The drone stands on two ground runners, one on each side; we build 60 aircraft a year, so 120 runners. Each is held only at its middle, by a fitting 38 mm long at the foot of a single leg. Rubber feet close both ends and will be moulded to suit.

The aircraft weighs up to 9 kg and its balance shifts with the equipment it carries. It should rest on at least 290 mm fore and aft. In a hard landing one end of a runner can take 130 N upward on its own.

Weight counts, because every gram is flown. The runner lies in wet grass and on gravel, and must not corrode.

Held at the middle and hit at one end, the runner is a short cantilever. A thin tube does that with the least weight, and wound glass-epoxy with lengthwise plies doesn't corrode.

I make it 318 mm long, which puts the feet far enough apart for the 290 mm stance. From the fitting's edge to the tube's end is 159 − 19 = 140 mm, so 130 N gives 18 N m.

With 18 mm outside and 16 mm inside the section modulus is 215 mm³, and the stress is 85 MPa. That leaves room for knocks in a laminate with fibres along the tube. The piece weighs about 32 g.

It is sawn square from stock tube and has no holes. The middle fitting is bonded on, so nothing weakens the tube where the bending is greatest.

CAD program (CadQuery, mm):

```python
"""Skid."""

import cadquery as cq

SKID_D = 18
SKID_L = 318
TUBE_WALL = 1

bore = SKID_D - 2 * TUBE_WALL

result = cq.Workplane("XY").circle(SKID_D / 2).circle(bore / 2).extrude(SKID_L)
```
